This fork joins a drone's folding arm to two frame plates, 9 mm below and 61 mm above the hinge axis, with four M4 screws from each, 31 and 43 mm inboard and 23.25 mm either side. The arm's root, 38.8 mm wide over its bushes, turns down 90° on an 8 mm pin with a 54.4 mm grip. Spread, its flat end stops 11 mm inboard, up to 49 mm above the axis, under 66.5 N m; folded, its heel bears there, 4 to 9 mm below. A rubber pad, 27 × 10 × 6 mm, at axis height brakes the root with 1.1 kN, cables need a 24 mm hole 24 mm up, and an 8 mm wide latch swings 18° on a 4 mm pin, 19 mm inboard and 50 mm up, over a 5 mm spring 29 mm inboard. Outdoor use; 480 a year.

Thrust pushes the root on a stop and pulls on the pin, so stop and pin belong in one solid piece. It is milled from 6061 and anodised, with threads and bores masked.

The moment gives 66.5 N m / 49 mm = 1.36 kN at the stop. With the pad's push the pin pulls about 2.5 kN, shared by two cheeks 7.5 mm thick: 20 MPa in their bores. The cheeks stand 39 mm apart, which leaves the root 0.2 mm of play.

The web between them is 4 mm thick, but its foot is 10 mm thick up to 1.8 mm above the axis, and thins to 8 mm at its top, 8 mm above the axis, because the folded arm's heel and the pad both bear there. The pad's pocket has 0.5 mm of room all round, as squeezed rubber must go somewhere.

A block behind the web's top carries the latch in an 8.4 mm slot, whose floor stops it at 18°. Behind the web each cheek is cut away between its two screwed feet, with 6.5 mm corners for a stout cutter.

The model, in OpenSCAD:

```openscad
// Arm fork. x counts outward from the hinge axis; z = 0 lies 13 mm below that axis.

$fn = 96;
eps = 0.01;

ARM_Z = 37;
BODY_R = 324;
PLATE_GAP = 70;
LOWER_TOP = 4;
UPPER_Z = LOWER_TOP + PLATE_GAP;
FOLD_R = 335;
FOLD_Z = 13;
STOP_X = BODY_R - FOLD_R;
FORK_W = 54;
FORK_GAP = 39;
FORK_BACK = -49;
FORK_WEB = 4;
FORK_LUG_R = 9;
FORK_SHOULDER = [-3, 58];
FORK_SCREWS = [for (x = [-43, -31], s = [1, -1]) [x, s * (FORK_W + FORK_GAP) / 4]];
FORK_RELIEF = [-19, 13, 50];  // its front, floor and roof, which is higher in the cheeks
FORK_CORNER = 6.5;
CHEEK_ROOF = 59;
SILL = [-21, 21];  // back and top of the web's thick foot, on which the folded root's heel bears
SILL_R = 4.2;
FORK_TAP = 10;
WIRE_WAY = 24;
PIN_D = 8;
ROOT_LUG_R = 10.7;
BRAKE = [27, 10, 6];
BRAKE_R = 3;
BRAKE_SQUEEZE = 1.2;
BRAKE_ROOM = 0.5;
BRAKE_FLOOR = BRAKE_SQUEEZE - ROOT_LUG_R - BRAKE[2];
LATCH_AT = [-19, 63];
LATCH_SLOT = 8.4;
LATCH_PIN = [4, 16];
LATCH_RANGE = 18;
LATCH_TAIL = [-17, 0.5];
LATCH_FLOOR = LATCH_AT[1] + LATCH_TAIL[0] * sin(LATCH_RANGE) + LATCH_TAIL[1] * cos(LATCH_RANGE);
LATCH_BLOCK_BACK = -38;
LATCH_ACCESS = 6;
SPRING_X = -10;
SPRING_FLOOR = 51;
SPRING_SEAT = 5.5;
PITCH = 0.7;  // of the M4 thread

module rounded(r) {
    offset(r = r) offset(delta = -r) children();
}

// Extrudes a (y, z) profile from one x to another.
module along_x(from, to) {
    translate([from, 0, 0]) rotate([90, 0, 90]) linear_extrude(to - from) children();
}

// Extrudes an (x, z) profile to both sides of y.
module along_y(length, y = 0) {
    translate([0, y, 0]) rotate([90, 0, 0]) linear_extrude(length, center = true) children();
}

// The fork from the side: a lug round the pin, and a relief between the two screwed feet.
module fork_side() {
    difference() {
        polygon([
            [FORK_BACK, LOWER_TOP],
            [FORK_BACK, UPPER_Z],
            [STOP_X, UPPER_Z],
            FORK_SHOULDER,
            for (a = [15:-3:-90]) [FORK_LUG_R * cos(a), FOLD_Z + FORK_LUG_R * sin(a)]
        ]);
        translate([FORK_RELIEF[0] - FORK_W, FORK_RELIEF[1]])
            rounded(FORK_CORNER) square([FORK_W, FORK_RELIEF[2] - FORK_RELIEF[1]]);
    }
}

// The room between the cheeks behind the web, seen along the arm; the latch block hangs in it.
module fork_hollow() {
    difference() {
        translate([-FORK_GAP / 2, LOWER_TOP - 10]) square([FORK_GAP, PLATE_GAP + 20]);
        translate([-LATCH_PIN[1] / 2, FORK_RELIEF[2]])
            rounded(2) square([LATCH_PIN[1], PLATE_GAP]);
    }
}

module cheek_relief() {
    translate([FORK_RELIEF[0] - FORK_W, ARM_Z])
        rounded(FORK_CORNER) square([FORK_W, CHEEK_ROOF - ARM_Z]);
}

// The room above the sill, seen along the arm.
module over_sill() {
    translate([-FORK_GAP / 2, SILL[1]])
        rounded(SILL_R) square([FORK_GAP, PLATE_GAP]);
}

module brake_outline(room = 0) {
    rounded(BRAKE_R + room)
        square([BRAKE[0] + 2 * room, BRAKE[1] + 2 * room], center = true);
}

// A blind thread that goes down from the origin, with the tapping drill's run-out and point.
module tapped(d, depth) {
    core = (d - PITCH) / 2;
    end = depth + 2.5 * PITCH;
    rotate_extrude()
        polygon([
            [0, eps], [0, -end - core * tan(31)], [core, -end],
            [core, -depth], [d / 2, -depth], [d / 2, eps]
        ]);
}

difference() {
    along_y(FORK_W) fork_side();

    translate([STOP_X, -FORK_GAP / 2, ARM_Z - PLATE_GAP])
        cube([FORK_W, FORK_GAP, 2 * PLATE_GAP]);
    along_x(SILL[0] + FORK_BACK, SILL[0]) fork_hollow();
    along_x(SILL[0] - eps, STOP_X - FORK_WEB)
        intersection() {
            fork_hollow();
            over_sill();
        }
    for (s = [1, -1])
        along_y(FORK_W + 2 * eps, s * (FORK_GAP + FORK_W) / 2) cheek_relief();
    along_x(BRAKE_FLOOR, BRAKE_FLOOR + BRAKE[2])
        translate([0, FOLD_Z]) brake_outline(BRAKE_ROOM);
    translate([LATCH_BLOCK_BACK - FORK_W, -FORK_GAP / 2, ARM_Z - PLATE_GAP])
        cube([FORK_W, FORK_GAP, 2 * PLATE_GAP]);
    translate([0, 0, ARM_Z]) rotate([0, 90, 0])
        cylinder(d = WIRE_WAY, h = FORK_W, center = true);
    translate([FORK_BACK, -LATCH_SLOT / 2, LATCH_FLOOR])
        cube([-2 * FORK_BACK, LATCH_SLOT, PLATE_GAP]);
    translate([LATCH_AT[0] + SPRING_X, 0, SPRING_FLOOR])
        cylinder(d = SPRING_SEAT, h = PLATE_GAP);
    along_y(FORK_W + 2 * eps)
        translate([0, FOLD_Z]) circle(d = PIN_D);
    along_y(LATCH_PIN[1] + 1)
        translate(LATCH_AT) circle(d = LATCH_PIN[0]);
    for (s = [1, -1])
        along_y((FORK_W - FORK_GAP) / 2 + 2 * eps, s * (FORK_W + FORK_GAP) / 4)
            translate(LATCH_AT) circle(d = LATCH_ACCESS);
    for (p = FORK_SCREWS) {
        translate([p[0], p[1], LOWER_TOP - eps])
            cylinder(d = 4, h = FORK_RELIEF[1] - LOWER_TOP + 1 + eps);
        translate([p[0], p[1], UPPER_Z]) tapped(4, FORK_TAP);
    }
}
```
